- Joins eight negative plates of a lead-acid cell to their terminal post.
- Datum: the strap's underside, z = 0, on the post's axis.
- Plate lugs: eight, 26 mm wide and 4.5 mm thick, at a pitch of 20.3 mm, ending at z = 6.
- Post: lead alloy, foot 34.5 mm in diameter, coming from above and ending at z = 11.
- Separators end 11 mm below the datum and must not be scorched or touched.
- Jar: 156 mm long inside at this height.
- Two loose plastic spacers stand 73.3 to 74.5 mm from the axis, at both ends of the row, with their tops at z = -0.8. They would float up if nothing stopped them.
- The lowest acid line is at z = 20; the part stays under acid.
- 49 A for ten hours, 4.5 kA for one second. 20,000 a year.

Bolted or soldered joints would corrode under acid, so the strap is cast straight onto lugs and post in lead with 3% antimony, and the metals fuse.

The height adds up from what it joins: 6 mm of lug, 5 mm of solid metal and 6 mm of post foot make 17 mm, which stays below the acid line. The width of 42 mm puts 8 mm of metal beside each lug and about 3 mm beside the post at the top.

The lugs span 146.6 mm. A length of 154 mm covers them by 3.7 mm at each end, reaches over both spacers so that they cannot float, and leaves 1 mm to the jar.

The post stands in the middle, so each half carries at most 2.25 kA in a short. Over the 540 mm² left above and beside a lug this is under 5 A/mm². Sides have 3° of draft, corners a radius of 6 mm and the top edge 2 mm.

The part in FreeCAD (millimetres):

```python
"""Negative strap."""

from math import radians, tan
import FreeCAD as App
import Part
from FreeCAD import Vector

GRID_DRAFT = 8
CAST_DRAFT = 3
REST_Z = 31
POSITIVES = 7
NEGATIVES = POSITIVES + 1
FOOT_H = 5
PLATE_H = 302
PLATE_Z = REST_Z + FOOT_H
TUBE_D, NEG_T, SEP_T = 9, 4.5, 3.4
PLATE_PITCH = TUBE_D + NEG_T + 2 * SEP_T
LUG_W = 26
TOP_BAR_T = 5.5
FRAME = 5
STRAP_Z, STRAP_H, STRAP_EDGE_R = 365, 17, 2
STRAP_L = {POSITIVES: 144, NEGATIVES: 154}
STRAP_W = 42
STRAP_R = 6
LUG_DIP = 6
POST_DIP = 6
LUG_TOP = STRAP_Z + LUG_DIP - PLATE_Z
POST_FOOT_D = 34.5


def lean(height, angle):
    return height * tan(radians(angle))


def row(count, pitch):
    return [(i - (count - 1) / 2) * pitch for i in range(count)]


def rounded_rectangle(length, width, radius, z):
    x, y = length / 2 - radius, width / 2 - radius
    centres = [Vector(x, y, z), Vector(-x, y, z), Vector(-x, -y, z), Vector(x, -y, z)]
    starts = [Vector(radius, 0, 0), Vector(0, radius, 0), Vector(-radius, 0, 0), Vector(0, -radius, 0)]
    edges = []
    for i in range(4):
        j = (i + 1) % 4
        edges.append(Part.makeCircle(radius, centres[i], Vector(0, 0, 1), 90 * i, 90 * (i + 1)))
        edges.append(Part.makeLine(centres[i] + starts[j], centres[j] + starts[j]))
    return Part.Wire(edges)


def cast_bar(y, z0, z1, width, thickness):
    """A bar of a grid, drafted both ways from the plate's middle plane."""
    sections = []
    for x in (-thickness / 2, 0, thickness / 2):
        inset = lean(abs(x), GRID_DRAFT)
        y0, y1 = y - width / 2 + inset, y + width / 2 - inset
        low, high = z0 + inset, z1 - inset
        sections.append(Part.makePolygon([Vector(x, y0, low), Vector(x, y1, low), Vector(x, y1, high),
                                          Vector(x, y0, high), Vector(x, y0, low)]))
    return Part.makeLoft(sections, True, True)


def lug(y, thickness):
    return cast_bar(y, PLATE_H - FRAME / 2, LUG_TOP, LUG_W, thickness)


def cast_in(plates):
    """The lugs of one group and the foot of its post, where they stand in their strap."""
    one_lug = lug(0, TOP_BAR_T if plates == POSITIVES else NEG_T)
    foot = POST_FOOT_D / 2
    post_foot = Part.makeCone(foot - lean(POST_DIP, CAST_DRAFT), foot, POST_DIP, Vector(0, 0, STRAP_H - POST_DIP))
    return [post_foot, *[one_lug.translated(Vector(x, 0, PLATE_Z - STRAP_Z)) for x in row(plates, PLATE_PITCH)]]


plates = NEGATIVES

inset = lean(STRAP_H, CAST_DRAFT)
strap = Part.makeLoft([
    rounded_rectangle(STRAP_L[plates], STRAP_W, STRAP_R, 0),
    rounded_rectangle(STRAP_L[plates] - 2 * inset, STRAP_W - 2 * inset, STRAP_R - inset, STRAP_H),
], True, True)
top_edges = [e for e in strap.Edges if e.CenterOfMass.z > STRAP_H - 0.01]
strap = strap.makeFillet(STRAP_EDGE_R, top_edges)

result = strap.cut(cast_in(plates))
Part.show(result)
```
